Four of these posts carry the upper plate of a small robot car above the lower one.

- The plates' facing sides are 30 mm apart.
- An M3 x 6 screw enters each end, through a 2 mm plate with a 3.4 mm hole.
- Each post carries about 1.3 N in compression.
- The assembler must be able to stop it turning while a screw is tightened.
- The plates are taken apart for service, so the threads see repeated use.
- Dry indoor use.
- 12,000 a year.

Compression of 1.3 N is nothing for a metal post, so the threads and the grip decide the shape.

Hexagon bar already has flats to hold. Brass C360 cuts and taps cleanly and stands repeated screwing. The bar is sawn, faced to 30 mm, then drilled and tapped from both ends.

At 4.7 mm across flats, 0.85 mm of wall remains beside the M3 thread, and a 0.65 mm ring at the flats still bears on the plate round its 3.4 mm hole.

A screw reaches 6 - 2 = 4 mm into the post. The thread is 6 mm deep, so the screw clamps the plate before it runs out of thread. The drilling goes to 8.5 mm, which gives the tap's lead somewhere to run. The middle of the bar stays solid. A 0.2 mm chamfer starts the screw.

CAD program (build123d, mm):

```python
"""Standoff."""

from math import radians, tan
from build123d import *

deck_gap = 30
standoff_af = 4.7
standoff_thread, standoff_pitch = 3, 0.5
standoff_thread_l = 6
standoff_drill_l = 8.5
standoff_chamfer = 0.2

core = (standoff_thread - standoff_pitch) / 2
major = standoff_thread / 2
with BuildPart() as post:
    with BuildSketch():
        RegularPolygon(standoff_af / 2, 6, major_radius=False)
    extrude(amount=deck_gap)
    # M3 at both ends, drilled deeper than it is tapped
    with BuildSketch(Plane.XZ):
        Polygon((0, 0), (major + standoff_chamfer, 0), (major, standoff_chamfer), (major, standoff_thread_l), (core, standoff_thread_l),
                (core, standoff_drill_l), (0, standoff_drill_l + core / tan(radians(59))), align=None)
        mirror(about=Plane.XZ.offset(-deck_gap / 2))
    revolve(axis=Axis.Z, mode=Mode.SUBTRACT)

result = post.part
```
